In a planetary gearbox, the output carrier runs in two angular contact bearings, and this part pulls them together with about 500 N and also takes up to 1,700 N of outward load. With the carrier's 60 mm tail face as datum, the rear bearing's inner ring (60 mm bore, 65.7 mm outside) ends 1 mm behind it, six M4 threads 9 mm deep lie on 50 mm, and three 14 mm pins at 21 mm radius end 0.3 mm inside and must not creep out. A 29 mm shaft turns through the middle, and a fixed cover leaves a room of 71 mm diameter reaching 8 mm behind the tail; 3,000 a year.

The preload has to come from a measured length, not from screw torque. The plate therefore has a 1 mm step that enters the bearing's bore and seats hard on the carrier's tail. The step is ground 0.015 mm short of the gauged bearing stack, so the rings are squeezed by just that much.

It is turned from C45 tube, which saves boring out the core. The bearing face and the step are ground in one holding, because any tilt between them would tilt the bearing.

The outside is 65 mm: it bears on nearly the whole inner ring and stays well clear of the outer one. The 32 mm bore leaves 1.5 mm round the shaft, and the ring between covers most of each pin's end.

Six M4 screws of class 12.9 at 4 N m pull about 5 kN each, far above the load; class 8.8 would be overtightened. Their heads are sunk 4.2 mm, so nothing stands out towards the cover.

The model, in build123d:

```python
"""Preload plate. Draws the main bearings together until its spigot seats on the carrier's tail, and shuts the pins in. Origin: rear face."""

import math
from build123d import *

EDGE = 0.5  # usual chamfer
BREAK = 0.3  # small chamfer
MAIN_BEARING = (60, 78, 10)
SPIGOT_PLAY = 0.02
PLATE_D, PLATE_BORE, PLATE_T = 65, 32, 5.5
PLATE_SPIGOT_D, PLATE_SPIGOT_L = MAIN_BEARING[0] - SPIGOT_PLAY, 1  # ground 0.015 short of the gauged bearing stack: 500 N of preload
PLATE_PCD = 50
PLATE_SCREWS = 6
PLATE_M = 4
PLATE_SCREW_SUNK = 4.2
CLEARANCE_D = {3: 3.4, 4: 4.5, 5: 5.5, 6: 6.4}
COUNTERBORE_D = {3: 6.5, 4: 8, 5: 9.5, 6: 11}


def chamfered(rows):
    """Corners (diameter, level[, chamfer]) as plain (diameter, level); a pair of chamfer lengths lies before and after its corner."""
    points = []
    for k, (d, z, *cut) in enumerate(rows):
        if not cut:
            points.append((d, z))
            continue
        lengths = cut[0] if isinstance(cut[0], tuple) else cut * 2
        for (d2, z2, *_), length in zip((rows[k - 1], rows[(k + 1) % len(rows)]), lengths):
            share = length / math.hypot((d2 - d) / 2, z2 - z)
            points.append((d + (d2 - d) * share, z + (z2 - z) * share))
    return points


def half_section(rows, base=0):
    """The sketch of a turned piece, whose own origin lies at the level base."""
    with BuildSketch(Plane.XZ) as section:
        with BuildLine():
            Polyline([(d / 2, z - base) for d, z in chamfered(rows)], close=True)
        make_face()
    return section.sketch


top = PLATE_T + PLATE_SPIGOT_L
with BuildPart() as plate:
    revolve(half_section([(PLATE_BORE, 0, EDGE), (PLATE_D, 0, EDGE), (PLATE_D, PLATE_T, BREAK), (PLATE_SPIGOT_D, PLATE_T),
                          (PLATE_SPIGOT_D, top, BREAK), (PLATE_BORE, top, BREAK)]), Axis.Z)
    with Locations(Rot(180, 0, 0)), PolarLocations(PLATE_PCD / 2, PLATE_SCREWS, 180 / PLATE_SCREWS):
        CounterBoreHole(CLEARANCE_D[PLATE_M] / 2, COUNTERBORE_D[PLATE_M] / 2, PLATE_SCREW_SUNK)

result = plate.part
```
